The user sets the browning of a waffle iron with this part. Datum: the flat face it stands on, z = 0, and the thermostat spindle's axis.
- Spindle: 6 mm with a flat at 4.6 mm, ending at z = -1.6. It is hot, and must not carry the hand's weight.
- A bought spring clip, 0.3 mm thick and 7 mm long, grips the spindle's end and sits in this part.
- The face has a 13.8 mm hole for a hub. Two 4 mm pegs, 3 mm high, stand at radius 23.5, 128.6° to either side of the middle setting. Travel is ±120°.
- Setting marks begin at radius 35 and must stay visible.
- Loads: 100 N pressed down, 1.5 N·m against a peg.
- The grip stays below 75 °C.
- One per iron, 60,000 a year.

Phenolic is used for its low heat flow and stiffness. It is compression-moulded and parted at the rim, with everything inside open downward.

A ring of 10 mm mean radius stands on the face and holds the rim 0.4 mm clear. It takes the 100 N at 100 / 126 mm² = 0.8 MPa, so the spindle is spared. The bore goes on at least 6.5 mm above the spindle's end, and that air slows heat on its way to the grip.

The hub's lowest 7 mm leaves 0.3 mm all round the spindle for the spring clip, and has a flat, so clip and spindle turn with it.

At 23.5 mm, 1.5 N·m is 64 N. A rib 3 mm thick and 7 mm long meets the pegs; pushed about 3 mm below its root, it sees 19 MPa. The rib's and pegs' widths leave exactly ±120°.

The dial is 60 mm across, inside the marks. Its grip bar is 40 × 7 × 7 mm, with a sunk pointer line at one end.

CAD program (CadQuery, mm):

```python
"""Dial. Here z = 0 is the rim's lower edge, 0.4 mm above the face that the dial stands on."""

from math import radians, sqrt, tan
import cadquery as cq

COLLAR_Z = 94.6
DIAL_Z, DIAL_R, DIAL_TOP_R, DIAL_H, DIAL_WALL = 95, 30, 27.5, 6.5, 2
BAR_L, BAR_W, BAR_H = 40, 7, 7
HUB_D = 11.5
HUB_L = 9
STOP_R = 23.5
RIB_T = 3
THRUST_R = 10  # on this ring the dial stands on the face, so that a hand on it spares the thermostat
SPINDLE_D, SPINDLE_FLAT, SPINDLE_PLAY = 6, 4.6, 0.1
SPRING_L = 7
SPRING_T = 0.3


def turned(*points):
    """The solid that an outline of (r, z) sweeps about z."""
    return cq.Workplane("XZ").polyline(points).close().revolve(360, (0, 0, 0), (0, 1, 0))


def post(d, z0, z1, draft=1):
    """A round post, d across at z0, that narrows toward z1."""
    tip = d / 2 - abs(z1 - z0) * tan(radians(draft))
    return turned((0, z0), (d / 2, z0), (tip, z1), (0, z1))


def d_shaft(over, z):
    """The spindle's section at z, larger by over on each side."""
    r = SPINDLE_D / 2 + over
    y = SPINDLE_FLAT - SPINDLE_D / 2 + over
    x = sqrt(r**2 - y**2)
    return cq.Workplane("XY", origin=(0, 0, z)).moveTo(-x, y).threePointArc((0, -r), (x, y)).close().val()


def d_bore(over, z0, z1, draft=0.5):
    """A bore for the spindle, larger by over at z0, that widens toward z1."""
    wide = over + abs(z1 - z0) * tan(radians(draft))
    return cq.Workplane(obj=cq.Solid.makeLoft([d_shaft(over, z0), d_shaft(wide, z1)], True))


ceiling = DIAL_H - DIAL_WALL
part = (
    turned((0, 0), (DIAL_R, 0), (DIAL_R - 0.05, 1.2), (DIAL_TOP_R, DIAL_H), (0, DIAL_H))
    .edges(">Z")
    .fillet(0.5)
)
bar = (
    cq.Workplane("XY", origin=(0, 0, DIAL_H))
    .placeSketch(cq.Sketch().rect(BAR_W, BAR_L).vertices().fillet(1))
    .extrude(BAR_H, taper=2)
)
part = part.union(bar).edges(">Z").fillet(0.5)
# the pointer's line
part = part.cut(cq.Workplane("XY", origin=(0, -BAR_L / 2, DIAL_H + BAR_H)).box(0.8, 12, 0.8))
part = part.cut(
    turned((0, 0), (DIAL_R - DIAL_WALL, 0), (DIAL_TOP_R - DIAL_WALL + 0.8, ceiling), (0, ceiling))
)
part = part.union(post(HUB_D, ceiling, -HUB_L))
part = part.union(
    turned(
        (THRUST_R - 1.2, ceiling),
        (THRUST_R - 1, COLLAR_Z - DIAL_Z),
        (THRUST_R + 1, COLLAR_Z - DIAL_Z),
        (THRUST_R + 1.2, ceiling),
    )
)
rib = (  # meets the pegs on the face
    cq.Workplane("XY", origin=(0, -(STOP_R + DIAL_TOP_R) / 2 + 1, ceiling))
    .rect(RIB_T, 7)
    .extrude(0.3 - ceiling, taper=1)
)
part = part.union(rib)
hollows = (
    cq.Workplane("XY", origin=(0, 0, ceiling))
    .pushPoints([(0, -29.5 / 2), (0, 29.5 / 2)])
    .rect(BAR_W - 2 * DIAL_WALL, 6.5)
    .extrude(BAR_H, taper=2)
)
part = part.cut(hollows)
middle = (
    cq.Workplane("XY", origin=(0, -0.5, ceiling))
    .rect(BAR_W - 2 * DIAL_WALL, 4)
    .extrude(BAR_H, taper=2)
)
part = part.cut(middle)
part = part.cut(d_bore(SPINDLE_PLAY / 2, ceiling, -HUB_L))  # stays as air above the spindle's end
part = part.cut(d_bore(SPRING_T, SPRING_L - HUB_L, -HUB_L))  # the knob spring's seat

result = part
```
